Design the rear closure of a servo motor, which guides the rear bearing and carries the encoder's cover and torque arm. Zero is the housing's rear face, positive to the rear. The housing is 130 mm square with scooped corners and has a 114 H7 bore, a 110 × 2 O-ring and M6 threads at radius 63, at 30° and every 90° on. The bearing, 47 × 14 mm, lies from -16 to -2 mm. It must slide as the shaft grows, pushed by a 130 N wave washer in the 2 mm behind it, and carries 122 N. A 14 mm shaft passes through. The cover seats at 4 mm, with an 84 mm bore 6.5 mm deep, an 81 × 1.5 O-ring and four M3 screws at radius 50, at 45°. The torque arm's two M3 feet sit at 10 mm, at radius 35, at 0° and 180°. Leads loop to within 8 mm ahead of zero, between radii 33 and 51. Coolant mist surrounds it; 3,000 a year.

Thin walls, ribs and bosses at this volume point to a pressure die casting in A380, turned only where it fits something. The plate is 4 mm thick and 129 mm square, with the housing's scooped corners.

The bearing seat is bored to 47.025 mm, so that the outer ring slides under the washer's 130 N. Its hub is 55 mm across and reaches 17 mm forward, past the whole ring. Four 4 mm ribs brace it against the front rim, which is only 7 mm long and so stays clear of the looped leads.

Behind the plate, an 83.9 mm spigot centres the cover and carries its O-ring. Two posts inside it end at 10 mm for the torque arm. The M3 holes for the cover run into bosses and stay blind, as do those in the posts, so no thread lets mist into the motor. An 18 mm hole clears the shaft by 2 mm all round.

CAD program (CadQuery, mm):

```python
"""Rear shield."""

from math import cos, hypot, radians, sin, tan
import cadquery as cq

FRAME = 130
BORE = 114  # the housing's
SPIGOT_D, SPIGOT_L = BORE - 0.08, 7  # e8 in H7
SPIGOT_GROOVE_D, SPIGOT_GROOVE_W, SPIGOT_GROOVE_AT = 110.8, 2.7, 2  # for an O-ring 110 x 2
TIE_R = 63
TIE_ANGLE = 30
TIE_CLEAR = 6.6
LEAD_IN = 0.5
STOCK = 0.6
DRAFT = 1.5
CORE_DRAFT = 2.5
RIB_T = 4
SCALLOP_AT, SCALLOP_R = 40, 17
SHIELD_T = 4
SHIELD_SIZE = 129
REAR_SEAT_D, SHIELD_HUB_D, SHIELD_HUB_L, SHIELD_HOLE, SHIELD_RIM_D = 47.025, 55, 17, 18, 106  # the seat is G7, so that the ring slides
COVER_SPIGOT_D, COVER_SPIGOT_BORE, COVER_SPIGOT_L = 83.9, 78, 6
COVER_GROOVE_D, COVER_GROOVE_W, COVER_GROOVE_AT = 81.6, 2, 2  # for an O-ring 81 x 1.5
POST_R, POST_D, POST_H = 35, 7.5, COVER_SPIGOT_L
COVER_SCREW_R = 50
COVER_SCREW_ANGLE = 45


def polar(radius, angle):
    return radius * cos(radians(angle)), radius * sin(radians(angle))


def circle_of(radius, count, start=0):
    return [polar(radius, start + 360 * k / count) for k in range(count)]


def rise(height, angle):
    """How far a drafted wall leans over its height."""
    return height * tan(radians(angle))


TIES = circle_of(TIE_R, 4, TIE_ANGLE)
COVER_HOLES = circle_of(COVER_SCREW_R, 4, COVER_SCREW_ANGLE)
POSTS = circle_of(POST_R, 2)


def section(points):
    """Half of a turned section, from (radius, z) points, to be revolved about z."""
    return cq.Workplane("XZ").polyline(points).close()


def blended(points):
    """A turned section; a third number rounds that corner."""
    corners = [point[:2] for point in points]
    sketch = cq.Sketch().polygon([*corners, corners[0]])
    for r, z, radius in (point for point in points if len(point) == 3):
        sketch = sketch.reset().vertices(cq.selectors.NearestToPointSelector((r, z, 0))).fillet(radius)
    return cq.Workplane("XZ").placeSketch(sketch.reset())


def ring(bore, outside, start, end):
    return section([(bore / 2, start), (outside / 2, start), (outside / 2, end), (bore / 2, end)])


def tapped(size, drill, thread_depth, drill_depth):
    """A blind tapped hole below z = 0, with the drill's point."""
    return section([(0, 0), (size / 2, 0), (size / 2, -thread_depth), (drill / 2, -thread_depth), (drill / 2, -drill_depth),
                    (0, -drill_depth - rise(drill / 2, 20))]).revolve()


def scalloped(size):
    """The frame's outline: a square whose corners are scooped out for the mounting bolts."""
    return (
        cq.Sketch()
        .rect(size, size)
        .rarray(2 * SCALLOP_AT + FRAME / 2, 2 * SCALLOP_AT + FRAME / 2, 2, 2)
        .rect(FRAME / 2, FRAME / 2, mode="s")
        .reset()
        .vertices("not (>X or <X or >Y or <Y)")
        .fillet(SCALLOP_R)
        .reset()
    )


def shield_casting():
    face, back, rim, top = -STOCK, SHIELD_T + STOCK, -SPIGOT_L - STOCK, -SHIELD_HUB_L - STOCK
    spigot, room, hub, seat = SPIGOT_D / 2 + STOCK, SHIELD_RIM_D / 2, SHIELD_HUB_D / 2, REAR_SEAT_D / 2 - STOCK
    outer, inner, crest = COVER_SPIGOT_D / 2 + STOCK, COVER_SPIGOT_BORE / 2, SHIELD_T + COVER_SPIGOT_L + STOCK

    plate = scalloped(SHIELD_SIZE).vertices(">X or <X or >Y or <Y").fillet(1).reset()
    casting = (
        cq.Workplane("XY", origin=(0, 0, back))
        .placeSketch(plate)
        .extrude(face - back, taper=DRAFT)
        .cut(cq.Workplane("XY").cylinder(FRAME, room + 1))
    )
    turned = blended([(spigot, rim), (spigot + rise(SPIGOT_L, DRAFT), face, 0.8), (spigot + 2, face), (spigot + 2, back), (outer + rise(COVER_SPIGOT_L, DRAFT), back, 0.8),
                      (outer, crest), (SHIELD_HOLE / 2, crest), (SHIELD_HOLE / 2, SHIELD_T),
                      (SHIELD_HOLE / 2 + 0.3, face), (seat - rise(SHIELD_HUB_L, DRAFT), face, 0.8), (seat, top), (hub, top),
                      (hub + rise(SHIELD_HUB_L, CORE_DRAFT), 0, 2), (room - rise(SPIGOT_L, CORE_DRAFT), 0, 2), (room, rim)]).revolve()
    casting = casting.union(turned)

    # ribs
    rib_at, rib_l, lean = (hub + room) / 2, room - hub + 2, rise(5.5, CORE_DRAFT)
    rib = (
        cq.Workplane("XY", origin=(0, 0, 0.5))
        .rect(rib_l, RIB_T)
        .workplane(offset=-5.5)
        .rect(rib_l - 2 * lean, RIB_T - 2 * lean)
        .loft(ruled=True)
    )
    ribs = cq.Workplane("XY").polarArray(rib_at, COVER_SCREW_ANGLE, 360, 4).eachpoint(rib.val())

    def rib_root(edge):
        """Whether a rib meets the casting here; the long edges of its crest stay sharp."""
        center = edge.Center()
        radius = hypot(center.x, center.y)
        on_rib = abs(abs(center.x) - abs(center.y)) < RIB_T and hub < radius < room
        return on_rib and not (center.z < -1 and abs(radius - rib_at) < 1)

    casting = casting.union(ribs).edges().filter(rib_root).fillet(0.8)

    # bosses for the cover's screws
    bosses = cq.Workplane("XY", origin=(0, 0, 0.5)).pushPoints(COVER_HOLES).circle(4).extrude(rim - 0.5, taper=CORE_DRAFT)
    casting = casting.union(bosses)

    # inside the spigot stand two posts for the encoder's torque arm
    hollow = (
        cq.Sketch()
        .circle(inner)
        .push(circle_of(POST_R + POST_D / 2, len(POSTS)))
        .slot(POST_D, POST_D, mode="s")
        .reset()
        .vertices(">X or <X")
        .fillet(2)
        .reset()
    )
    casting = casting.cut(
        cq.Workplane("XY", origin=(0, 0, crest)).placeSketch(hollow).extrude(SHIELD_T - crest, taper=CORE_DRAFT)
    )
    return (
        casting.edges()
        .filter(lambda edge: abs(edge.Center().z - SHIELD_T) < 0.01 and edge.startPoint().Length > SHIELD_HOLE)
        .fillet(1)
    )


SHIELD_SPIGOT = [(SPIGOT_D / 2 - LEAD_IN, -SPIGOT_L), (SPIGOT_D / 2, LEAD_IN - SPIGOT_L), (SPIGOT_D / 2, 0)]
SHIELD_SEAT = [(REAR_SEAT_D / 2 + LEAD_IN, -SHIELD_HUB_L), (REAR_SEAT_D / 2, LEAD_IN - SHIELD_HUB_L), (REAR_SEAT_D / 2, 0)]
COVER_SPIGOT = [(COVER_SPIGOT_D / 2 - LEAD_IN, SHIELD_T + COVER_SPIGOT_L), (COVER_SPIGOT_D / 2, SHIELD_T + COVER_SPIGOT_L - LEAD_IN), (COVER_SPIGOT_D / 2, SHIELD_T)]
COVER_THREAD, POST_THREAD = (3, 2.5, 7.5, 9), (3, 2.5, 6.5, 8.2)  # M3: size, drill, depth of thread and of hole

groove, inside = SHIELD_T + COVER_GROOVE_AT, COVER_SPIGOT_BORE / 2 - 1
machined = section([*SHIELD_SPIGOT, (FRAME, 0), (FRAME, SHIELD_T), *COVER_SPIGOT[::-1],
                    (1, SHIELD_T + POST_H), (1, 0), *SHIELD_SEAT[::-1], (inside, -SHIELD_HUB_L), (inside, -SPIGOT_L)]).revolve()
shield = (
    shield_casting()
    .intersect(machined)
    .cut(ring(SPIGOT_GROOVE_D, FRAME, -SPIGOT_GROOVE_AT - SPIGOT_GROOVE_W, -SPIGOT_GROOVE_AT).revolve())
    .cut(ring(COVER_GROOVE_D, FRAME, groove, groove + COVER_GROOVE_W).revolve())
    .cut(cq.Workplane("XY").pushPoints(TIES).circle(TIE_CLEAR / 2).extrude(FRAME / 2, both=True))
)
cover_hole, post_hole = tapped(*COVER_THREAD), tapped(*POST_THREAD)
for x, y in COVER_HOLES:
    shield = shield.cut(cover_hole.translate((x, y, SHIELD_T)))
for x, y in POSTS:
    shield = shield.cut(post_hole.translate((x, y, SHIELD_T + POST_H)))

result = shield
```
